Inside a scooter's hollow neck, a coil spring pushes the folding lock's lever shut. Design what the spring's other end stands on, and what stops the lever at the end of its stroke.

Measure along the neck from the lever's shoulder at rest. The spring starts there and needs 32 mm of fitted length. It is 10 mm outside, of 1.1 mm wire, and pushes with 22 N at rest and 40 N when the lever is pulled. A spigot on the lever, 5.2 mm across at its tip, reaches 2 mm into the spring. It must be stopped after 10 mm of travel.

The neck's cavity is 33 x 19 mm with 6.5 mm corner radii. A pair of 4 mm holes crosses its walls along the 33 mm direction, centred 37 mm from the datum. The finger pulls with up to 60 N. Damp gets in. Yearly need: 50,000.

One PA6 moulding does both jobs. Its block is 32.4 x 18.4 mm at the wide end, 0.3 mm clear of the cavity all round, and 10 mm long. A 4.1 mm cross hole lies 5 mm behind the spring's face, so a 4 mm spring pin through the neck's holes holds it.

From that face a pilot runs up inside the spring. Its length sets the stop: 32 - 2 - 10 = 20 mm. It tapers from 7.2 to 6.4 mm, which clears the spring's 7.8 mm bore and releases from the mould.

The block is hollowed from behind to walls and floor of 2 mm, and the hollow continues up the pilot, so that no thick section sinks or cools slowly. The whole 60 N reaches the pin through two 2 mm walls: 60 / (2 x 2 x 4) is about 4 MPa, which nylon bears easily. Two slides in the mould form the cross hole.

The model, in CadQuery:

```python
"""Spring seat. Its pilot guides the spring and stops the lever.

z = 0 is the face that the spring stands on, 32 mm from the lever's shoulder at rest. z runs away from the lever, so the pilot points to -z.
"""

import cadquery as cq

LIFT = 10
NECK_H = 38
CROWN_W = 24
CROWN_R = 9
NECK_WALL = 2.5
LOCK_SPRING_L = 32
SEAT_L = 10
SEAT_PIN_D = 4
SPIGOT = 2


def turned(*points):
    """A solid about z from its (r, z) outline."""
    return cq.Workplane("XZ").polyline(points).close().revolve(360, (0, 0, 0), (0, 1, 0))


def drafted(sketch, start, end, draft):
    """The sketch at z = start, narrowing toward z = end."""
    solid = cq.Workplane("XY").placeSketch(sketch).extrude(abs(end - start), taper=draft)
    if end < start:
        solid = solid.mirror("XY")
    return solid.translate((0, 0, start))


def seat_outline(inset):
    x, y = NECK_H / 2 - NECK_WALL - inset, CROWN_W / 2 - NECK_WALL - inset
    return cq.Sketch().rect(2 * x, 2 * y).vertices().fillet(CROWN_R - NECK_WALL - inset)


def seat_hollow():
    return drafted(seat_outline(2.3), SEAT_L, 2, 1).union(turned((0, 2), (1.9, 2), (1.6, -17), (0, -17)))


end = LIFT + SPIGOT - LOCK_SPRING_L
pin_hole = (
    cq.Workplane("YZ", origin=(0, 0, SEAT_L / 2))
    .circle(SEAT_PIN_D / 2 + 0.05)
    .extrude(NECK_H, both=True)
)
seat = (
    drafted(seat_outline(0.3), SEAT_L, 0, 1)
    .union(turned((0, 0), (3.6, 0), (3.2, end), (0, end)))
    .cut(seat_hollow())
    .cut(pin_hole)
)

result = seat
```
